- Links a finger lever under a compass case to the slope levels inside, turning them one to one, about 93° each way.
- Datum: the underside of the case floor. The floor is 2 mm thick with a 5 mm hole.
- Above: a dial and a fibre washer, then the vernier frame from 3.1 to 3.9 mm, and a level bracket from 3.9 to 4.7 mm with a 5 mm hole, which two pins tie to the frame. An M2.5 × 4 screw with a 0.8 mm washer holds these down.
- Below: a wave washer for M5 in a 0.7 mm gap, then the lever, 1.2 mm thick, soldered on. The table is 3 mm below the datum.
- The openings in frame and lever will be cut to suit; neither may slip round.
- Load: a 30 N finger push on the lever, 25.4 mm from the axis.
- No iron. 1,500 a year.

C360 brass rod is non-magnetic, solders well and turns quickly, so the spindle is turned from it and then milled with two pairs of flats in line.

From the bottom, a 9 mm head, 0.8 mm thick, keeps the lever on and clears the table by 0.3 mm. The lever sits on a 7 mm section with flats 5.5 mm apart. The journal is 4.95 mm in the 5 mm hole, and its upper shoulder carries the frame at 3.1 mm.

Above that is a key, 4.4 mm with flats 3.8 mm apart. It stops 0.4 mm below the bracket's top, so the screw clamps bracket and frame on the shoulder and not on the spindle's end. The M2.5 thread is 4.1 mm deep, and the screw engages 2.8 mm.

A 30 N push up on the lever bends the journal with 30 × 25.4 = 762 N mm. With its section modulus of 11.6 mm³ that is about 66 MPa, which is low for this brass.

The part in FreeCAD (millimetres):

```python
"""Spindle. Its z = 0 is the lever's underside, 1.9 mm below the underside of the case floor; the _Z constants count from the table."""

import FreeCAD as App
import Part
from FreeCAD import Vector

BASE_Z = 3
FLOOR_Z = 5
DIAL_T = 0.6
DIAL_Z = FLOOR_Z + DIAL_T
SPINDLE_D = 5
KEY_D = 4.4
KEY_AF = 3.8
FIBRE_T = 0.5
SHEET_T = 0.8
FRAME_Z = DIAL_Z + FIBRE_T
BRACKET_Z = FRAME_Z + SHEET_T
LEVER_T = 1.2
DRIVE_D, DRIVE_AF, SPINDLE_HEAD_D, SPINDLE_HEAD_H = 7, 5.5, 9, 0.8
WAVE_GAP = 0.7
LEVER_Z = BASE_Z - WAVE_GAP - LEVER_T
SPINDLE_TOP_Z = BRACKET_Z + SHEET_T / 2
PITCH = {2: 0.4, 2.5: 0.45}
TAP_DEPTH = 4.1
PILOT_DEPTH = 4.8
RUNNING = 0.05


def rod(d, z0, z1):
    """A cylinder between two heights."""
    return Part.makeCylinder(d / 2, z1 - z0, Vector(0, 0, z0))


def two_flats(d, across, height):
    flats = Part.makeBox(across, 2 * d, height, Vector(-across / 2, -d, 0))
    return rod(d, 0, height).common(flats)


def tapped(body, d, top):
    """A blind tapped hole with its pilot, down from the top face."""
    pilot = rod(d - PITCH[d], top - PILOT_DEPTH, top)
    thread = rod(d, top - TAP_DEPTH, top)
    return body.cut(pilot.fuse(thread))


spindle = rod(SPINDLE_HEAD_D, -SPINDLE_HEAD_H, 0).multiFuse([
    two_flats(DRIVE_D, DRIVE_AF, LEVER_T),
    rod(SPINDLE_D - RUNNING, LEVER_T, FRAME_Z - LEVER_Z),
    two_flats(KEY_D, KEY_AF, SPINDLE_TOP_Z - LEVER_Z),
]).removeSplitter()
spindle = tapped(spindle, 2.5, SPINDLE_TOP_Z - LEVER_Z).removeSplitter()

result = spindle
Part.show(result)
```
